Between a NEMA 23 motor and a 60 mm square gear housing sits this part, 2,500 a year, holding two bearings and keeping grease from the motor. From the motor's face, the pilot (38.1 x 1.6 mm) must fit loosely and four M4 screws on a 47.14 mm square reach 7.8 mm in; a clamp collar of 25.6 mm turns at 3.7 to 13.7 mm and enters from the gear side, with its screw, whose head sweeps 29 mm, put in and worked from above at 8.7 mm, at x = -9 mm, through a hole closed by an R1/8 plug. A fixed, sealed 6001 (28 x 8 mm) starts at 20 mm, a sliding 6804 (32 x 7 mm) at 33 mm with 2.1 mm of spring and shim behind it and 132 N on it, a 43 mm planet cage turns from 41 mm, and the gear housing, bored 51 mm, starts at 42.5 mm with M4 screws at (15, 25) and its quarter turns and 3 mm dowels at (-15, 25) and (15, -25). These places are (x, y) from the axis, seen from the gear side, with x to the right and y up.

Nearly every face here is a bore or a thread, so a casting would save little. I saw 60 mm square 6061-T6 bar, which gives the outside, turn it from both ends and anodise it with both bearing seats masked. A 0.01 mm coat grows about 0.005 mm out of each wall, which would take all the play of the 6804.

At the motor, a recess of 38.2 mm leaves the pilot loose. The clamp room is 32 mm wide. Behind it, a web bored 26 mm lets the collar pass on assembly and gives the 6001 its shoulder. That bearing is 0.01 mm tight in its seat, and a circlip groove holds it. The 6804's seat is 0.01 mm loose, so the spring can move the ring.

A spigot of 50.98 mm, 5 mm long, centres the gear housing. Its O-ring groove is 48.7 mm in diameter and squeezes a 1.5 mm cord to 1.15 mm. The gear room inside is 45 mm, 1 mm clear of the cage all round.

The key hole is drilled 8.8 mm, wide enough for the clamp screw's 7 mm head.

The model, in CadQuery:

```python
"""Adapter. z = 0 takes the motor: NEMA 23 pilot recess and four M4 holes."""

import math
import cadquery as cq

NEMA_PITCH = 47.14
NEMA_HOLES = [(sx * NEMA_PITCH / 2, sy * NEMA_PITCH / 2) for sx, sy in ((1, 1), (-1, 1), (-1, -1), (1, -1))]
LEAD_IN = 0.3  # chamfer on bores, spigots and the mouths of holes
DRILL_ANGLE = 118
M4 = 4
M4_PITCH = 0.7
M4_THREAD_DEPTH, M4_DRILL_DEPTH = 10, 12.5
SEAT_FIT = 0.01  # bearing seats: so much tight where the outer ring is fixed, so much loose where it slides under a wave washer
DOWEL_FIT = 0.02
REAM_STOCK = 0.2
CASE_SQ, CASE_D = 60, 80
ADAPTER_L, ADAPTER_SQUARE_L, NECK_D = 42.5, 27.5, 70
PLUG_AT, PLUG_OFFSET = 8.7, 9
PLUG_D = 9.728
PLUG_DRILL, PLUG_THREAD_DEPTH, PLUG_MOUTH = 8.8, 11, 10.7
RECESS_D, RECESS_DEPTH = 38.2, 2.5  # loose on the motor's pilot
CLAMP_ROOM_D, CLAMP_ROOM_DEPTH, WEB_BORE = 32, 17, 26  # the collar passes the web on its pinion
GEAR_ROOM_D = 45
SPIGOT_D, SPIGOT_L, SPIGOT_PLAY, SPIGOT_END_GAP = 51, 5, 0.02, 0.2
ORING_GROOVE_D = 48.7
ORING_GROOVE_W = 2
RING_MOUTH_L = 0.9
LOBE_X, LOBE_Y = 15, 25  # places of the gear housing's screws and dowels
CASE_HOLES = [(LOBE_X, LOBE_Y), (-LOBE_Y, LOBE_X), (-LOBE_X, -LOBE_Y), (LOBE_Y, -LOBE_X)]
DOWEL_HOLES = [(-LOBE_X, LOBE_Y), (LOBE_X, -LOBE_Y)]
DOWEL_D = 3
DOWEL_DEPTH, DOWEL_DRILL_DEPTH = 6.5, 7.5
PLANET_W, MESH_W = 12, 13
PIN_L = 24
PIN_SEATED = 4.2
THRUST_T = 0.5
PLANET_END_PLAY = 0.2
POCKET_L = PLANET_W + 2 * THRUST_T + PLANET_END_PLAY
REAR_CHEEK_T = PIN_L - POCKET_L - PIN_SEATED
REAR_SHOULDER_L = 1
GEAR_SEAT, GEAR_BEARING_W = 28, 8  # 6001, sealed: it locates the pinion and closes the grease room toward the motor
CARRIER_SEAT, CARRIER_BEARING_W = 32, 7  # 6804, behind the planets; its outer ring slides in the adapter
PRELOAD_H = 1.6  # wave washer as fitted; 3.02 high when free, which puts 50 N on both of the carrier's bearings
PRELOAD_SHIM_T = 0.5
BORE_GROOVE_D = 29.4
BORE_GROOVE_W = 1.3
X_INPUT_BEARING = 20
X_RING = ADAPTER_L
X_MESH = X_RING + SPIGOT_L + SPIGOT_END_GAP
X_PLANET = X_MESH + (MESH_W - PLANET_W) / 2
X_POCKET = X_PLANET - (POCKET_L - PLANET_W) / 2
X_CARRIER = X_POCKET - REAR_CHEEK_T - REAR_SHOULDER_L - CARRIER_BEARING_W
ADAPTER_GROOVE_FROM = X_INPUT_BEARING + GEAR_BEARING_W
PRELOAD_FLOOR = X_CARRIER - PRELOAD_H - PRELOAD_SHIM_T
GEAR_ROOM_AT = X_CARRIER + CARRIER_BEARING_W


def slope(degrees):
    return math.tan(math.radians(degrees))


def turned(*points):
    """A half section from (diameter, z) points, revolved about z."""
    return cq.Workplane("XZ").polyline([(d / 2, z) for d, z in points]).close().revolve(360, (0, 0, 0), (0, 1, 0))


def drilled(d, depth, drill, drill_depth):
    """A hole along -z with a chamfered mouth. It ends in the point of its drill, which runs on past a tap or reamer."""
    return turned((0, 0), (d + 2 * LEAD_IN, 0), (d, -LEAD_IN), (d, -depth), (drill, -depth), (drill, -drill_depth),
                  (0, -drill_depth - drill / 2 / slope(DRILL_ANGLE / 2)))


def tapped_m4():
    return drilled(M4, M4_THREAD_DEPTH, M4 - M4_PITCH, M4_DRILL_DEPTH)


def dowel_seat():
    return drilled(DOWEL_D - DOWEL_FIT, DOWEL_DEPTH, DOWEL_D - REAM_STOCK, DOWEL_DRILL_DEPTH)


def o_ring_groove(start):
    """Squeezes the cord by 23 %, and is filled to 77 %."""
    end = start + ORING_GROOVE_W
    return turned((ORING_GROOVE_D, start), (SPIGOT_D, start), (SPIGOT_D, end), (ORING_GROOVE_D, end))


c, end, spigot, seat, sliding = LEAD_IN, ADAPTER_L + SPIGOT_L, SPIGOT_D - SPIGOT_PLAY, GEAR_SEAT - SEAT_FIT, CARRIER_SEAT + SEAT_FIT
adapter = (
    turned((0, 0), (CASE_D, 0), (CASE_D, ADAPTER_SQUARE_L), (NECK_D, ADAPTER_SQUARE_L + (CASE_D - NECK_D) / 2), (NECK_D, ADAPTER_L - c),
           (NECK_D - 2 * c, ADAPTER_L), (spigot, ADAPTER_L), (spigot, end - c), (spigot - 2 * c, end), (0, end))
    .cut(o_ring_groove(ADAPTER_L + RING_MOUTH_L))
    .intersect(cq.Workplane("XY").box(CASE_SQ, CASE_SQ, end, centered=(True, True, False)))
    .cut(turned((0, 0), (RECESS_D + 2 * c, 0), (RECESS_D, c), (RECESS_D, RECESS_DEPTH), (CLAMP_ROOM_D, RECESS_DEPTH),
                (CLAMP_ROOM_D, CLAMP_ROOM_DEPTH), (WEB_BORE, CLAMP_ROOM_DEPTH), (WEB_BORE, X_INPUT_BEARING), (seat, X_INPUT_BEARING),
                (seat, PRELOAD_FLOOR - c), (seat + 2 * c, PRELOAD_FLOOR), (sliding, PRELOAD_FLOOR),
                (sliding, GEAR_ROOM_AT - c), (sliding + 2 * c, GEAR_ROOM_AT), (GEAR_ROOM_D, GEAR_ROOM_AT), (GEAR_ROOM_D, end - c),
                (GEAR_ROOM_D + 2 * c, end), (0, end)))
    .cut(cq.Workplane("XY", origin=(0, 0, ADAPTER_GROOVE_FROM)).circle(BORE_GROOVE_D / 2).extrude(BORE_GROOVE_W))
)
for x, y in NEMA_HOLES:
    adapter = adapter.cut(tapped_m4().rotate((0, 0, 0), (1, 0, 0), 180).translate((x, y, 0)))
for x, y in CASE_HOLES:
    adapter = adapter.cut(tapped_m4().translate((x, y, ADAPTER_L)))
for x, y in DOWEL_HOLES:
    adapter = adapter.cut(dowel_seat().translate((x, y, ADAPTER_L)))

plug = cq.Workplane("ZX", origin=(-PLUG_OFFSET, CASE_SQ / 2, PLUG_AT))  # the key reaches the clamp screw through here
adapter = adapter.cut(plug.circle(PLUG_DRILL / 2).extrude(-CASE_SQ / 2))
adapter = adapter.copyWorkplane(plug).cskHole(PLUG_D, PLUG_MOUTH, 90, PLUG_THREAD_DEPTH)

result = adapter
```
